The last wheel of a servo's gearing and its output shaft are to be one piece. Heights run up from the lower bearing's underside.

- Ball bearings 6 × 12 × 3 at 0 to 3.0 and 14.5 to 17.5; their inner rings are Ø7.7 outside. They are already pressed into plastic, and the shaft must slide in.
- Driven by an 11-tooth pinion, module 0.5, shift +0.5, at 6.5 to 11.5, 11.1 mm away; 3:1 reduction.
- Two Ø14.7 wheels turn on the pinion's axis, at 3.35 to 4.35 and 11.5 to 14.1.
- Horns: 25-tooth spline, Ø5.9, 3.2 mm long, ending at 21.7, with an M3 centre screw that enters 5.1 mm.
- Lower end: holds a position sensor's coupling, Ø4.6 with one flat 1.7 mm from the axis, 2.4 mm long.
- 3.43 N·m at stall, 1.1 lasting.
- 20,000 a year.

Teeth, spline and a flatted socket in one piece would take many cuts from bar, so it is moulded from 16MnCr5 powder. The M3 thread is then tapped 6 mm deep, the teeth are case-hardened, and the two journals are ground in one holding to Ø5.995, a sliding fit.

The wheel has 33 teeth and a 4.5 mm face, and stands midway between the bearings, so they share its load equally. Collars of Ø7.2 touch only the inner rings, with 0.2 mm of float. They also pass the two neighbouring wheels, by a bare 0.17 mm.

The teeth are stressed most. At stall one tooth takes 3430 / 8.33 = 412 N, and by Lewis, with a form factor of 0.29, its root bends at 412 / (4.5 × 0.5 × 0.29) = 631 MPa. Case-hardened teeth of this steel bear that for moments; the lasting load makes it 202 MPa.

The shaft's weakest section is the spline's root round the thread. At stall it sees 16 × 3430 / (π × 5.35³ × 0.90) = 127 MPa, low for this steel. The wheel is cored from below to a 2.2 mm web, and the shaft from its lower end, for even walls.

The model, in FreeCAD:

```python
"""Output gear. Z = 0 lies 4.4 above the lower bearing's underside, from which the brief counts."""

import FreeCAD as App
import Part
from FreeCAD import Vector
from math import acos, asin, cos, hypot, pi, radians, sin, sqrt, tan

DRAFT = 0.5
LEAD_IN, FLOOR_FILLET = 0.3, 0.4
PLAY = 0.05
DRIVE_FACE = 19  # the horn's outer face
HEAD_POCKET_DEPTH = 0.8
DISC_WEB = 0.9
OUTPUT_WHEEL = dict(module=0.5, teeth=33, shift=-0.3, addendum=0.9, fillet=0.38)  # the root fillet, in modules, is that of ISO 53
PRESSURE_ANGLE, BACKLASH = 20, 0.02  # each gear's teeth are that much thinner


def tip_radius(gear):
    return gear["module"] * (gear["teeth"] / 2 + gear["addendum"] + gear["shift"])


DECK_Z = -1.3
END_FLOAT, BUSH_PROUD = 0.2, 0.2  # the first is the float of each stack of gears along its axis
GEAR_1_Z = DECK_Z + BUSH_PROUD + END_FLOAT / 4
GEAR_1_H = 3.1
GEAR_3_Z = GEAR_1_Z + GEAR_1_H + END_FLOAT / 4
OUTPUT_Z, OUTPUT_WHEEL_H, OUTPUT_RIM_D, OUTPUT_WEB = GEAR_3_Z, 4.5, 11.6, 2.2
SPLINE_TEETH = 25
SPLINE_D = 5.9
SPLINE_ROOT_D = 5.35
SPLINE_H = 3.2
SHAFT_TOP = DRIVE_FACE - HEAD_POCKET_DEPTH - DISC_WEB
M3_CORE, SHAFT_THREAD_DEPTH, SHAFT_DRILL_DEPTH = 2.5, 6, 6.9
MR126 = dict(bore=6, width=3)
JOURNAL_PLAY = 0.005
COLLAR_D = 7.2
LOWER_BEARING_Z, UPPER_BEARING_Z = DECK_Z - END_FLOAT / 2 - MR126["width"], 10.1
COUPLING_D, COUPLING_FLAT, COUPLING_H = 4.6, 1.7, 2.4
COUPLING_Z = LOWER_BEARING_Z + END_FLOAT / 2
SHAFT_CORE_D, SHAFT_CORE_TOP = 3.3, 8
DRIVE_SCREW_D = 3


def polar(radius, angle):
    return Vector(radius * cos(angle), radius * sin(angle), 0)


def rims(part, z, radius):
    """The round edges of that radius at that height, about the Z axis."""
    return [e for e in part.Edges if isinstance(e.Curve, Part.Circle)
            and abs(e.Curve.Radius - radius) < 0.06 and (e.Curve.Center - Vector(0, 0, z)).Length < 1e-3]


def teeth(gear, z):
    """The outline of an involute spur gear, its flanks blended into the root circle; one tooth points along +X."""
    m, count, shift, blend = gear["module"], gear["teeth"], gear["shift"], gear["fillet"] * gear["module"]
    alpha = radians(PRESSURE_ANGLE)
    base, tip, root = m * count / 2 * cos(alpha), tip_radius(gear), m * (count / 2 - 1.25 + shift)

    def half(r):
        """Half the angle that a tooth takes up at that radius."""
        roll = acos(base / max(r, base))
        return (pi / 2 + 2 * shift * tan(alpha) - BACKLASH / m) / count + tan(alpha) - alpha - tan(roll) + roll

    # A fillet leaves the flank at the radius foot, and meets the root circle at the angle heel from the tooth's middle
    centre = root + blend
    foot, heel = sqrt(centre ** 2 - blend ** 2), half(base) + asin(blend / centre)
    if foot > base:
        foot, heel = hypot(base, sqrt(centre ** 2 - base ** 2) - blend), half(centre) + blend / base
    start = max(base, foot)
    radii = [start + (tip - start) * (k / 4) ** 1.5 for k in range(5)]
    pitch, edges = 2 * pi / count, []
    for a in (k * pitch for k in range(count)):
        sides = []
        for side in (-1, 1):
            low, high = polar(root, a + side * heel), polar(foot, a + side * half(foot))
            middle = polar(centre, a + side * heel)
            inward = (low + high) * 0.5 - middle
            rise = [Part.Arc(low, middle + inward * (blend / inward.Length), high).toShape()]
            if foot < base:
                rise.append(Part.LineSegment(high, polar(base, a + side * half(base))).toShape())
            flank = Part.BSplineCurve()
            flank.interpolate([polar(r, a + side * half(r)) for r in radii])
            rise.append(flank.toShape())
            sides.append(rise)
        edges += sides[0]
        edges.append(Part.Arc(polar(tip, a - half(tip)), polar(tip, a), polar(tip, a + half(tip))).toShape())
        edges += sides[1][::-1]
        edges.append(Part.Arc(polar(root, a + heel), polar(root, a + pitch / 2), polar(root, a + pitch - heel)).toShape())
    return Part.Face(Part.Wire(edges)).translated(Vector(0, 0, z))


def spline_points():
    """The corners of the 25T serration."""
    pitch = 2 * pi / SPLINE_TEETH
    corners = ((SPLINE_ROOT_D, -0.4), (SPLINE_D, -0.1), (SPLINE_D, 0.1), (SPLINE_ROOT_D, 0.4))
    return [polar(d / 2, (k + share) * pitch) for k in range(SPLINE_TEETH) for d, share in corners]


def one_flat(z, d, flat, height):
    """A round with a flat toward +Y, that far from its axis."""
    return Part.makeCylinder(d / 2, height, Vector(0, 0, z)).cut(Part.makeBox(d, d, height, Vector(-d / 2, flat, z)))


def output_blank():
    """The output gear before its centre thread."""
    wheel = teeth(OUTPUT_WHEEL, OUTPUT_Z).extrude(Vector(0, 0, OUTPUT_WHEEL_H))
    socket = one_flat(COUPLING_Z, COUPLING_D, COUPLING_FLAT, COUPLING_H)
    journal, journal_end = (MR126["bore"] - JOURNAL_PLAY) / 2, SHAFT_TOP - SPLINE_H
    collar_low, collar_high = LOWER_BEARING_Z + MR126["width"], UPPER_BEARING_Z - END_FLOAT
    web = OUTPUT_Z + OUTPUT_WHEEL_H - OUTPUT_WEB

    shaft = Part.makeCylinder(journal, journal_end - COUPLING_Z - LEAD_IN, Vector(0, 0, COUPLING_Z + LEAD_IN))
    shaft_end = Part.makeCone(journal - LEAD_IN / 2, journal, LEAD_IN, Vector(0, 0, COUPLING_Z))
    collar = Part.makeCylinder(COLLAR_D / 2, collar_high - collar_low, Vector(0, 0, collar_low))
    gear = shaft.multiFuse([shaft_end, collar, wheel]).removeSplitter()

    # cored between hub and rim
    groove = Part.makeCylinder(OUTPUT_RIM_D / 2, web - OUTPUT_Z, Vector(0, 0, OUTPUT_Z))
    groove = groove.cut(Part.makeCylinder(COLLAR_D / 2, web - OUTPUT_Z, Vector(0, 0, OUTPUT_Z)))
    gear = gear.cut(groove).removeSplitter()
    gear = gear.makeFillet(FLOOR_FILLET, rims(gear, web, COLLAR_D / 2) + rims(gear, web, OUTPUT_RIM_D / 2))

    points = spline_points()
    serration = Part.Face(Part.makePolygon(points + points[:1])).extrude(Vector(0, 0, SPLINE_H))
    serration.translate(Vector(0, 0, journal_end - LEAD_IN))
    # leads into the bearing and the horn
    tip = Part.makeCone(SPLINE_ROOT_D / 2 - PLAY, SPLINE_ROOT_D / 2 - LEAD_IN, LEAD_IN, Vector(0, 0, SHAFT_TOP - LEAD_IN))
    gear = gear.multiFuse([serration, tip]).removeSplitter()

    # cored, for even walls
    core_z = COUPLING_Z + COUPLING_H
    core_h = SHAFT_CORE_TOP - core_z
    core = Part.makeCone(SHAFT_CORE_D / 2, SHAFT_CORE_D / 2 - core_h * tan(radians(DRAFT)), core_h, Vector(0, 0, core_z))
    return gear.cut(socket).cut(core)


blank = output_blank()
drill_z = SHAFT_TOP - SHAFT_DRILL_DEPTH
point_h = M3_CORE / 2 / tan(radians(59))
thread = Part.makeCylinder(DRIVE_SCREW_D / 2, SHAFT_THREAD_DEPTH, Vector(0, 0, SHAFT_TOP - SHAFT_THREAD_DEPTH))
drill = Part.makeCylinder(M3_CORE / 2, SHAFT_DRILL_DEPTH, Vector(0, 0, drill_z))
drill_point = Part.makeCone(0, M3_CORE / 2, point_h, Vector(0, 0, drill_z - point_h))

result = blank.cut(thread).cut(drill).cut(drill_point).removeSplitter()
Part.show(result)
```
